A drone's landing leg is a tube of 25 mm outside diameter that leans 11.5° from vertical. This part holds its top under the frame's corner. The datum is where the leg's axis meets the frame's level underside.

- The frame has four M5 threads, 12 deep, on a rectangle of 22 × 58 about the datum. The leg leans in the plane of the 22 side.
- The frame's underside also has a 36 mm opening, centred 14.5 from the datum on the side away from the leg's foot. An 8 mm hose rises through it, its middle 27 from the datum, and must stay free.
- The leg's end lies 8 down its axis. An M5 bolt crosses the tube 38 down, in the plane of the lean.
- The leg must come off with ordinary hand tools.
- A heavy landing pushes up with 970 N and bends the joint with up to 60 N m.
- Mud, fertiliser and washing water.
- 1,600 a year.

The lean is the awkward point: the socket must follow the leg while the flange lies flat on the frame. I mill the part square to the leg, then tip it on an angle plate to cut the slanted face and its screw holes. Solid 6061-T6 needs no mould or weld.

The flange is 42 × 74 mm. The slant makes it about 7 mm thick on one side and 15 mm on the other. Each screw head therefore gets its own spot face, 6 mm under the slanted surface, so all four M5 screws are the same length.

Below it a 33 mm square post with rounded corners holds the tube in a 25.2 mm bore, 42 mm deep. The leg pushes on the bore's floor, and the cross bolt only keeps it in. At that bolt hole the post has about 2,900 mm³, so 60 N m gives 21 MPa. The mouth is chamfered to lead the tube in.

The part in FreeCAD (millimetres):

```python
"""Leg mount. The origin is the datum; z points up along the leg, not upright, and the leg's foot leans toward +x."""

import FreeCAD as App
import Part
from FreeCAD import Vector


def both(points):
    """Points of a plan, and their mirror images in x."""
    return [(s * x, y) for x, y in points for s in (1, -1)]


def four(x, y):
    return both([(x, y), (x, -y)])


CLEAR = {3: 3.4, 4: 4.5, 5: 5.5, 6: 6.6}
LEAD_IN = 0.6
LEG_D = 25
LEG_TILT = 11.5
MOUNT_SCREWS = four(11, 29)
MOUNT_SIZE, MOUNT_FLANGE, MOUNT_D, MOUNT_LENGTH, MOUNT_FLOOR, MOUNT_BOLT, MOUNT_SEAT, MOUNT_SINK = (42, 74), 11, 33, 50, 8, 38, 6, 9.5
X = Vector(1, 0, 0)
Z = Vector(0, 0, 1)


def pad(at, way, d, length, d_end=None):
    """A round boss from a point along a way; tapered if d_end is given."""
    if d_end:
        return Part.makeCone(d / 2, d_end / 2, length, Vector(at), way)
    return Part.makeCylinder(d / 2, length, Vector(at), way)


def bore(shape, at, way, d, depth, d_end=None):
    return shape.cut(pad(at, way, d, depth, d_end))


def rounded(w, d, radius, start, end):
    box = Part.makeBox(w, d, end - start, Vector(-w / 2, -d / 2, start))
    upright = [e for e in box.Edges if abs(e.Vertexes[0].Z - e.Vertexes[1].Z) > 1e-6]
    return box.makeFillet(radius, upright)


def point(at, x=0, y=0, z=0):
    """Where a point of a placed frame lies."""
    return at.multVec(Vector(x, y, z))


def way(at, x=0, y=0, z=0):
    """Where a direction of a placed frame points."""
    return (point(at, x, y, z) - at.Base).normalize()


MOUNT_FACE = App.Placement(Vector(0, 0, 0), App.Rotation(Vector(0, 1, 0), LEG_TILT))  # the slanted face, which lies against the frame's underside


def mount_flange():
    flange = rounded(*MOUNT_SIZE, 5, -MOUNT_FLANGE, MOUNT_FLANGE)
    above = Part.makeBox(100, 100, 50, Vector(-50, -50, 0))
    return flange.cut(above.transformed(MOUNT_FACE.toMatrix()))


def mount_post():
    return rounded(MOUNT_D, MOUNT_D, 11.5, -MOUNT_LENGTH, -MOUNT_FLANGE)


mount = mount_flange().fuse(mount_post()).removeSplitter()
mount = bore(mount, (0, 0, -MOUNT_FLOOR), -Z, LEG_D + 0.2, MOUNT_LENGTH)
mount = bore(mount, (0, 0, LEAD_IN - MOUNT_LENGTH), -Z, LEG_D + 0.2, LEAD_IN, LEG_D + 0.2 + 2 * LEAD_IN)
mount = bore(mount, (-MOUNT_D, 0, -MOUNT_BOLT), X, CLEAR[5], 2 * MOUNT_D)
for x, y in MOUNT_SCREWS:
    mount = bore(mount, point(MOUNT_FACE, x, y), way(MOUNT_FACE, z=-1), CLEAR[5], MOUNT_SEAT)
    mount = bore(mount, point(MOUNT_FACE, x, y, -MOUNT_SEAT), way(MOUNT_FACE, z=-1), MOUNT_SINK, 12)

result = mount
Part.show(result)
```
